Fixed mount for a tilting blade holder's gimbal. Stations run from the housing's front face; angles run from the pivot axis, anticlockwise seen from the rear.

- Housing: 65 mm bore, shoulder at 27; M3 side screws at 10.5 (90°, 210°, 330°); 3 mm dowel pressed in here, radius 29.75, 270°.
- Two pivot pins, M7×0.5 with 5 mm journals, at station 12. Bush flanges run on faces 23.5 mm from the axis.
- The gimbal sweeps radius 24.6.
- Lock pin: 6.98 mm, parallel to the pivot axis, station 21.2, 21.5 mm toward 90°. From the front: 3 mm keeper 15.7 mm toward 180°, 25.5 toward 90°; M3 plunger 21 toward 0°.
- Front ring at 1.2: four M3 screws, radius 30, from 60°. It holds a rubber bead, 55.5 mm outside, 1.6 × 2.6 mm.
- Load: 655 N on the lock pin. The blade tip is 141 mm ahead of the pivot.
- 400 a year.

The lock load returns through the two pivot pins, about 330 N each, into short seats, so I use 7075-T6. The blank is turned from tube to 64.95 mm; opening, bead groove and front holes are milled in one set-up.

The opening is a 50 mm bore with two flats 47 mm apart for the bush flanges. It clears the gimbal's sweep by 0.4 mm. At the flats the wall is 9 mm thick. Each pivot pin gets a reamed 5 mm pilot and a thread behind it. The drilled shoulder between them starts 2 mm from the flat, and its cone leaves 1.55 mm of full pilot.

Any error between pivot and lock bore grows 141 / 21.5 = 6.6 times at the blade tip. Both are therefore reamed in one jig. The lock bore runs through both sides of the opening, so the pin is held at each end of the gimbal's fork.

The bead groove is 2.2 mm deep, which squeezes the 2.6 mm bead by 15 % when the front ring seats on metal. A narrow lip inside the groove hooks the bead.

The part in CadQuery (millimetres):

```python
"""Pivot carrier. z = 0 is its own front face, at station 1.21, and Z points to the rear; X lies along the pivot axis, toward 0 degrees."""

from math import radians, tan
import cadquery as cq

PIVOT_Z = 12  # station of the pivot axis
PORT_ANGLE = -90  # first side screw
GIMBAL_ANGLE = 60  # pivot axis and lock pin, in the housing's own angles, as are PORT_ANGLE and RING_SCREW_ANGLE
EDGE, LEAD = 0.3, 0.5  # broken edge, lead-in chamfer
PITCH = {3: 0.5, 4: 0.7, 5: 0.8, 6: 1}
TAP_ROOM, PRESS = 1.6, 0.02  # pitches drilled past a thread; a dowel's interference
DOWEL_D = 3
DOWEL_SET = 5
CARRIER_END_Z = 27
CARRIER_DOWEL_R = 29.75
SIDE_SCREWS = 3
SIDE_SCREW_Z = 10.5
LOCK_Z = 21.2
LOCK_OFFSET = 21.5
RING_T = 1.21
RING_SCREWS, RING_SCREW_R, RING_SCREW_ANGLE, RING_THREAD_L = 4, 30, 30, 5.5
RIM_SEAT_D = 55.6
RIM_SEAT_DEPTH = 0.8
BEAD_GROOVE_W = 2
BEAD_GROOVE_DEPTH = 2.2
CARRIER_Z, CARRIER_D, CARRIER_BORE, CARRIER_FLATS = RING_T, 64.95, 50, 47
CARRIER_L = CARRIER_END_Z - CARRIER_Z
CARRIER_RECESS_L, CARRIER_FILLET = 4.3, 5
PIN_BORE = 5
PIN_THREAD = 7
PIN_PITCH = 0.5
PIN_SEAT = 2
LOCK_BORE = 7
KEEPER_D = 3
KEEPER_BORE = 3.03
KEEPER_X = -15.7
KEEPER_OFFSET = 4
KEEPER_DEPTH = 22.8
DETENT_X = 21
PLUNGER_THREAD = 3
PIN_MOUTH_D = PIN_THREAD + 0.4
DOWEL_DEPTH = DOWEL_SET + 0.2
POINT = tan(radians(31))  # height of a 118 degree drill point for each mm of radius
CARRIER_OUTSIDE = [(CARRIER_D - 2 * EDGE, 0), (CARRIER_D, EDGE), (CARRIER_D, CARRIER_L - LEAD), (CARRIER_D - 2 * LEAD, CARRIER_L)]
CARRIER_INSIDE = [
    (RIM_SEAT_D, 0), (RIM_SEAT_D, RIM_SEAT_DEPTH), (CARRIER_BORE, RIM_SEAT_DEPTH),
    (CARRIER_BORE, CARRIER_RECESS_L - 1), (CARRIER_FLATS - 1, CARRIER_RECESS_L), (CARRIER_FLATS - 1, CARRIER_L)]


def half_section(outside, inside):
    """Sketch to revolve about Z, between two lists of (diameter, height) that both run upward."""
    return cq.Workplane("XZ").polyline([(d / 2, z) for d, z in outside + inside[::-1]]).close()


def drilling(d, depth, sink=0, thread=0):
    """Room of a hole that enters at z = 0: a 90 degree countersink, a thread at its major diameter, the drill's point."""
    steps = ([(sink + 2, 1), (d, (d - sink) / 2)] if sink else [(d, 1)]) + [(d, -depth)]
    if thread:
        d, depth = d - thread, depth + TAP_ROOM * thread
        steps += [(d, steps[-1][1]), (d, -depth)]
    section = half_section(steps[::-1], [(0, -depth - d / 2 * POINT), (0, 1)])
    return section.revolve(360, (0, 0, 0), (0, 1, 0))


def radial(tool, angle, r, z):
    """The tool, moved to radius r with its Z pointing outward."""
    return (
        tool.rotate((0, 0, 0), (0, 1, 0), 90)
        .translate((r, 0, z))
        .rotate((0, 0, 0), (0, 0, 1), angle)
    )


def from_front(tool):
    """The tool, turned over to enter the front face."""
    return tool.rotate((0, 0, 0), (1, 0, 0), 180)


def around(count, first=0):
    return [first + k * 360 / count for k in range(count)]


def pin_seat(r, thrust_r):
    """Room of a pivot pin that enters at radius r, in a wall whose thrust face lies at thrust_r."""
    bore = cq.Workplane("XY").circle(PIN_BORE / 2).extrude(-(r - thrust_r + 1))
    return drilling(
        PIN_THREAD, r - thrust_r - PIN_SEAT - TAP_ROOM * PIN_PITCH, sink=PIN_MOUTH_D, thread=PIN_PITCH
    ).union(bore)


CARRIER_DOWEL = (0, -CARRIER_DOWEL_R)


def flatted(d, width, height, radius, length):
    """A round opening between two flats, with the corners that a cutter leaves."""
    return (
        cq.Workplane("XY").circle(d / 2).extrude(length)
        .intersect(cq.Workplane("XY").rect(width, height).extrude(length))
        .edges("|Z").fillet(radius)
    )


def carrier_opening():
    """Room for the gimbal ring and its fork, with a flat for each thrust flange."""
    return flatted(CARRIER_BORE, CARRIER_FLATS, CARRIER_D, CARRIER_FILLET, CARRIER_L)


carrier = half_section(CARRIER_OUTSIDE, CARRIER_INSIDE).revolve(360, (0, 0, 0), (0, 1, 0))
carrier = carrier.cut(carrier_opening())

bead_groove = (
    cq.Workplane("XY")
    .circle(RIM_SEAT_D / 2)
    .circle(RIM_SEAT_D / 2 - BEAD_GROOVE_W)
    .extrude(BEAD_GROOVE_DEPTH)
)
carrier = carrier.cut(bead_groove)

pivot_pin = pin_seat(CARRIER_D / 2, CARRIER_FLATS / 2)
for a in (0, 180):
    carrier = carrier.cut(radial(pivot_pin, a, CARRIER_D / 2, PIVOT_Z - CARRIER_Z))

lock = (
    cq.Workplane("YZ")
    .center(LOCK_OFFSET, LOCK_Z - CARRIER_Z)
    .circle(LOCK_BORE / 2)
    .extrude(CARRIER_D / 2, both=True)
)
carrier = carrier.cut(lock)

side_screw = cq.Workplane("XY").circle(1.5).extrude(12, both=True)
for a in around(SIDE_SCREWS, PORT_ANGLE - GIMBAL_ANGLE):
    carrier = carrier.cut(radial(side_screw, a, CARRIER_D / 2, SIDE_SCREW_Z - CARRIER_Z))

ring_screw = from_front(drilling(3, RING_THREAD_L, thread=PITCH[3])).translate((RING_SCREW_R, 0, 0))
for a in around(RING_SCREWS, RING_SCREW_ANGLE):
    carrier = carrier.cut(ring_screw.rotate((0, 0, 0), (0, 0, 1), a - GIMBAL_ANGLE))

keeper = from_front(drilling(KEEPER_BORE, KEEPER_DEPTH, sink=KEEPER_D + 2 * EDGE))
carrier = carrier.cut(keeper.translate((KEEPER_X, LOCK_OFFSET + KEEPER_OFFSET, 0)))

detent = (
    cq.Workplane("XY")
    .center(DETENT_X, LOCK_OFFSET)
    .circle(PLUNGER_THREAD / 2)
    .extrude(LOCK_Z - CARRIER_Z)
)
carrier = carrier.cut(detent)

dowel = drilling(DOWEL_D - PRESS, DOWEL_DEPTH, sink=DOWEL_D + 2 * EDGE)
carrier = carrier.cut(dowel.translate((*CARRIER_DOWEL, CARRIER_L)))

result = carrier
```
